Closes the rear of a robot's wrist joint, over a circuit board. Heights are from the housing's end face, outward.
- Housing: 90 mm outside, with a bore of 84.6 mm, 4 mm deep.
- Three M3 threads on a 76 mm circle start at the bore's floor, height -4 mm.
- Board: 65 mm across. The cables over it reach a height of 12.3 mm, and those beside it, which all pass between the threads, a radius of 39.8 mm.
- Keep out dust, splashes and wiping cloths' moisture. No edge may catch a sleeve or bruise a passer-by.
- A fitter opens it for service. It must come off without damage after years in place.
- Nothing may stand out past the housing's side.
- 50 a year.

Sealing and cable room decide this lid. It is turned from aluminium bar, since spigot, O-ring groove and rounded rim are all round; the hollow and holes are then milled.

A spigot 84.5 mm across enters the housing. Its groove leaves 0.8 mm for a 1 mm cord, a squeeze of one fifth. The hollow is 80 mm across and its roof lies 13.2 mm above the housing's face, 0.9 mm over the highest cable. The roof is 2.3 mm thick in the middle, where a shallow panel is sunk.

The three screws pass through lobes that stand into the hollow, just outside the board. Their heads are sunk 9.25 mm, so M3 x 16 screws are long enough and nothing protrudes. Their holes open inside the O-ring, which cannot seal them: sealant under each head keeps water out, and is renewed whenever the lid has been off. The outer edge has a 3 mm radius.

An O-ring sticks with time. Two notches in the rim, 2 mm deep and 1.5 mm high, take a blade to lever the lid off.

CAD program (FreeCAD, mm):

```python
"""Small lid. z runs outward along the lid's axis, and the housing's end face is z = 44."""

import math
import FreeCAD as App
import Part
from FreeCAD import Vector

r, top, wall = 45, 44, 4
lid_h, lid_edge, lid_wall, lid_spigot = 16, 3, 5, 4
lid_m, lid_l, lid_screw_r, lobe_r, cord, groove_r = 3, 16, 38, 4.5, 1, 41.5
PRY_D, PRY_DEPTH, PRY_H = 10, 2, 1.5  # two notches in each lid's rim
lid_bore_r = groove_r + 0.8 * cord
CLEAR = {3: 3.4}
HEAD = {3: 5.5}


def polar(radius, angle, z):
    angle = math.radians(angle)
    return Vector(radius * math.cos(angle), radius * math.sin(angle), z)


def circle_of(radius, count, z=0):
    return [polar(radius, 360 * k / count, z) for k in range(count)]


def drill(shape, places, d, depth):
    return shape.cut([Part.makeCylinder(d / 2, depth, place - Vector(0, 0, depth)) for place in places])


def counterbore(shape, places, m, sunk, depth):
    shape = drill(shape, places, CLEAR[m], depth)
    return drill(shape, places, HEAD[m] + (0.5 if m < 4 else 1), sunk)


def arc(start, crown, end):
    return Part.Arc(start, crown, end).toShape()


def corner(centre, start, end):
    """A rounded corner of the room, from start to end about its centre."""
    return arc(start, centre + ((start + end) * 0.5 - centre).normalize() * lobe_r, end)


low, high, spigot, groove = top - lid_spigot + 0.1, top + lid_h, lid_bore_r - 0.05, top - lid_spigot / 2
panel = lid_screw_r - 1.5 * lid_m
screw_z = top - lid_spigot + lid_l - 1.75 * lid_m

points = [(r - lid_edge, high), (panel, high), (panel, high - 0.5), (0, high - 0.5), (0, low),
          (spigot - 0.3, low), (spigot, low + 0.3), (spigot, groove - 0.7 * cord), (groove_r, groove - 0.7 * cord),
          (groove_r, groove + 0.7 * cord), (spigot, groove + 0.7 * cord), (spigot, top), (r, top), (r, high - lid_edge)]
points = [Vector(x, 0, z) for x, z in points]
bend = lid_edge * (1 - math.sqrt(0.5))
edge = arc(points[-1], Vector(r - bend, 0, high - bend), points[0])
profile = Part.Wire(Part.makePolygon(points).Edges + [edge])
cap = Part.Face(profile).revolve(Vector(0, 0, 0), Vector(0, 0, 1), 360)

# The room inside, with a lobe around each screw and its corners rounded
room_r = r - lid_wall
corner_r = room_r - lobe_r
spread = math.degrees(math.acos((corner_r ** 2 + lid_screw_r ** 2 - (2 * lobe_r) ** 2) / (2 * corner_r * lid_screw_r)))
edges = []
for angle in (0, 120, 240):
    lobe = polar(lid_screw_r, angle, low)
    before, after = polar(corner_r, angle - spread, low), polar(corner_r, angle + spread, low)
    enter, leave = (before + lobe) * 0.5, (after + lobe) * 0.5
    wall_end, wall_start = polar(room_r, angle - spread, low), polar(room_r, angle + spread, low)
    edges += [
        corner(before, wall_end, enter),
        arc(enter, polar(lid_screw_r - lobe_r, angle, low), leave),
        corner(after, leave, wall_start),
        arc(wall_start, polar(room_r, angle + 60, low), polar(room_r, angle + 120 - spread, low)),
    ]
room = Part.Face(Part.Wire(edges))
cap = cap.cut(room.extrude(Vector(0, 0, high - low - wall * 0.7)))

cap = counterbore(cap, circle_of(lid_screw_r, 3, high), lid_m, high - screw_z, high - low)
cap = drill(cap, circle_of(r - PRY_DEPTH + PRY_D / 2, 2, top + PRY_H), PRY_D, PRY_H)

result = cap
Part.show(result)
```
